During shipping and storage, dirt must stay out of the two 1/8-27 NPT ports of an air cylinder, which takes 10,000 covers a year. Each port lies centrally in the rim of a disc 50.6 mm across and 12.7 mm thick; from the crown of the rim it is 10.24 mm wide at the mouth, 8.7 mm across the thread's crests and 9 mm deep. The cover carries no pressure, goes in by hand, holds by itself and comes out with the fingers, leaving no scraps in the thread.

A soft push-in taper needs no turning and seals on the thread's crests. It is moulded in LDPE, which gives way to the thread and comes out whole.

The taper runs from 9.2 mm under the flange to 8.5 mm at the tip over 6 mm. The tip enters an 8.7 mm bore freely, and the outer 4 mm or so grips. It stops well short of the port's floor.

The flange is 15.2 mm across on a 12.7 mm rim, so it overhangs by 1.25 mm at each side, where a fingernail can lift it. The rim curves away beneath it by about 1.2 mm, and the thin flange can bend to follow.

The plug is hollow, with walls of about 0.85 mm throughout. That lets the taper squeeze inward and the moulding cool evenly, and the draft frees it from core and cavity.

The model, in OpenSCAD:

```openscad
// Port plug. The flange lies on z = 0, the hollow taper points to -z.

$fn = 96;

port_drill = 8.7;
flange_d = 15.2;
plug_wall = 0.85;               // the flange bows a little on the rim; drawn flat
plug_d = port_drill + 0.5;      // the crests of the port's thread bite into it
plug_tip = port_drill - 0.2;
plug_l = 6;

module plug() {
    rotate_extrude()
        polygon([
            [0, -plug_l],
            [plug_tip / 2, -plug_l],
            [plug_d / 2, 0],
            [flange_d / 2, 0],
            [flange_d / 2, plug_wall],
            [plug_d / 2 - plug_wall, plug_wall],
            [plug_tip / 2 - plug_wall, plug_wall - plug_l],
            [0, plug_wall - plug_l],
        ]);
}

plug();
```
